The drone stands at the rear on two short feet, one under each motor pod. We need 40,000 a year, one design for left and right.

Take the centre of the pod's open lower rim as datum; it lies 25 mm above the ground. The rim is level, 29.4 mm across, and your piece also has to close it. Two bosses end flush with the rim, 10.8 mm from the centre on either side, across the arm, each with a 1.6 mm pilot hole 5.4 mm deep. The foot stands parallel to the rotor's axis, which leans 5° across the arm; on the other arm it leans the opposite way. At the bottom sits a bought rubber pad, 8 mm across and 2 mm thick.

A hard landing pushes up on the pad with 60 N. Outdoors, 0 to 40 °C.

The foot is a short column under a lid. It leans in the plane of its two screws, so the same piece turned half round fits the other arm.

I mould it in PC-ABS, which is tough enough for knocks. The column tapers from 13.4 to 11.4 mm and is hollow, with a wall of about 1.45 mm; a solid one would sink and cool slowly. It ends in a 1.4 mm floor. Under that floor a pocket 1 mm deep holds the pad, so half of the rubber stands out and the pocket's rim takes side knocks on it.

The 60 N must pass from the column out to the pod's rim, which bends the flange most at its root. So the flange grows from 1.5 mm near the edge to 3.4 mm at the column.

The screw heads sit in flats parallel to the rim. The holes follow the column's axis, as the mould opens that way, and are 2.5 mm wide for 2 mm screws to allow for the 5°.

CAD program (build123d, mm):

```python
"""Rear foot."""

import math
from build123d import *

SUB = Mode.SUBTRACT
SIDES = (1, -1)  # left, right
CLEAR_D = 2.3
MOTOR_X, MOTOR_Y, CANT = 175, 123, 5  # each rotor leans about its arm
POD_D = 29.4
POD_H = 10
ARMS = {"front": dict(hinge=(37.5, -63, 70), motor=(MOTOR_X, -MOTOR_Y, 84.5), swing=110.8, lean=8, leg_d=(14.6, 11),
                      rows=[(3, 71.3, 85.8), (14, 71.3, 85.8), (21, 71.7, 92.5), (122, 76.5, 92.5), (129, 76, 87), (135, 75.2, 83.8), (140, 75, 83.4)]),
        "rear": dict(hinge=(42, 47, 35.5), motor=(MOTOR_X, MOTOR_Y, 35), swing=-116, lean=CANT, leg_d=(13.4, 11.4),
                     rows=[(3, 36.8, 51.3), (17.5, 36.8, 51.3), (21, 33.8, 52.8), (119, 28, 44), (124, 27.3, 40), (138, 25.6, 34.4), (143, 25.4, 33.8)])}
LEG_SCREW_R, LEG_FLANGE, LEG_ROOT, PAD_D, PAD_T = 10.8, 1.5, 3.4, 8, 2  # the flange thickens from rim to root
COMPASS_BOARD = (8, 12.5, 0.8)
COMPASS_SLOT = (3.3, 0.9, 8)  # ribs that take its edges: from the leg's axis, thickness, height


def slope(degrees):
    return math.tan(math.radians(degrees))


def box_outline(x0, x1, y0, y1, r=0):
    return [(x0, y0, r), (x1, y0, r), (x1, y1, r), (x0, y1, r)]


def outline(points, inset=0):
    """A closed wire through corners (x, y) or (x, y, radius), moved inward by inset."""
    corners = [Vector(p[0], p[1]) for p in points]
    turn = math.copysign(1, sum(a.cross(b).Z for a, b in zip(corners, corners[1:] + corners[:1])))
    ends, edges = [], []
    for k, corner in enumerate(corners):
        a, b = (corner - corners[k - 1]).normalized(), (corners[(k + 1) % len(corners)] - corner).normalized()
        corner += Vector(-a.Y - b.Y, a.X + b.X) * (turn * inset / (1 + a.dot(b)))
        r = points[k][2] if len(points[k]) > 2 else 0
        r = r and max(r - inset * turn * math.copysign(1, a.cross(b).Z), 0.2)
        half = math.acos(a.dot(b)) / 2
        ends.append((corner - a * r * math.tan(half), corner + (b - a).normalized() * r * (1 / math.cos(half) - 1), corner + b * r * math.tan(half), r))
    for (start, middle, end, r), following in zip(ends, ends[1:] + ends[:1]):
        edges += ([Edge.make_three_point_arc(start, middle, end)] if r else []) + [Edge.make_line(end, following[0])]
    return Wire(edges)


def prism(points, z0, z1, draft=0, inset=0, at=Plane.XY):
    """An outline at height z0, drawn to z1 and narrowing on the way by the draft."""
    foot = at * outline(points, inset).moved(Pos(0, 0, z0))
    if not draft:
        return Solid.extrude(Face(foot), at.z_dir * (z1 - z0))
    return Solid.make_loft([foot, at * outline(points, inset + abs(z1 - z0) * slope(draft)).moved(Pos(0, 0, z1))], ruled=True)


def block(x0, x1, y0, y1, z0, z1):
    return Solid.make_box(abs(x1 - x0), abs(y1 - y0), abs(z1 - z0), Plane((min(x0, x1), min(y0, y1), min(z0, z1))))


def rib(x0, x1, y0, y1, tip, root, draft=0.6):
    """A rib with these sizes at its tip, thickening toward its root."""
    return prism(box_outline(x0, x1, y0, y1), tip, root, -draft)


def post(x, y, tip, root, d, draft=0, at=Plane.XY):
    """A round boss or hole of diameter d at its tip, widening toward its root."""
    plane, height = Plane(at.from_local_coords((x, y, tip)), at.x_dir, at.z_dir * math.copysign(1, root - tip)), abs(root - tip)
    return Solid.make_cone(d / 2, d / 2 + height * slope(draft), height, plane) if draft else Solid.make_cylinder(d / 2, height, plane)


def turned(profile, start=0, end=360):
    """A profile of (r, z) turned about z."""
    return Solid.revolve(Face(Plane.XZ * outline(profile)), abs(end - start), Axis.Z).rotate(Axis.Z, min(start, end))


def pod_foot(end):
    return ARMS[end]["motor"][2] - POD_H


def leg_frame(end):
    """The pod's rim, seen from a leg that stands along its own z with the foot below the origin."""
    return Rot(0, -ARMS[end]["lean"], 0) * Rot(0, 0, 90 * (end == "rear"))


def leg_length(end):
    return (pod_foot(end) - PAD_T / 2 - PAD_D / 2 * slope(ARMS[end]["lean"])) / math.cos(math.radians(ARMS[end]["lean"]))


def leg_floor(end):
    return PAD_T / 2 + 1.4 - leg_length(end)


end = "rear"

(upper, lower), length, rim = ARMS[end]["leg_d"], leg_length(end), leg_frame(end)
taper = math.degrees(math.atan((upper - lower) / 2 / length))
with BuildPart() as part:
    add(post(0, 0, -length, 2, lower, taper))
    fillet(part.edges().group_by(Axis.Z)[0], 0.9)
    add(turned([(0, -LEG_ROOT), (upper / 2 + 0.7, -LEG_ROOT), (POD_D / 2 - 0.7, -LEG_FLANGE), (POD_D / 2, -0.8), (POD_D / 2, 0), (0, 0)]).moved(rim))
    add(block(-20, 20, -20, 20, 0, 9).moved(rim), mode=SUB)
    add(post(0, 0, leg_floor(end), 3, lower - 2.7, taper), mode=SUB)  # hollow, to keep the wall thin and even; it stays empty in this foot
    if end == "front":
        (near, thick, high), gap = COMPASS_SLOT, COMPASS_BOARD[2] / 2 + 0.15
        add([rib(a * gap, a * (gap + thick), b * near, b * (lower / 2 - 0.9), leg_floor(end) + high, leg_floor(end) - 0.2) for a in SIDES for b in SIDES])
    add(post(0, 0, -length + PAD_T / 2, -length - 1, PAD_D + 0.2), mode=SUB)
    holes = [(rim * Pos(0, side * LEG_SCREW_R, -LEG_FLANGE / 2)).position for side in SIDES]
    add([post(p.X, p.Y, p.Z - 3, p.Z + 3, CLEAR_D + 0.2) for p in holes], mode=SUB)
    add([post(p.X, p.Y, p.Z - 6, p.Z + 1, 4.8).cut(block(-20, 20, -20, 20, -LEG_FLANGE, 9).moved(rim)) for p in holes], mode=SUB)  # seats of the heads

result = part.part
```
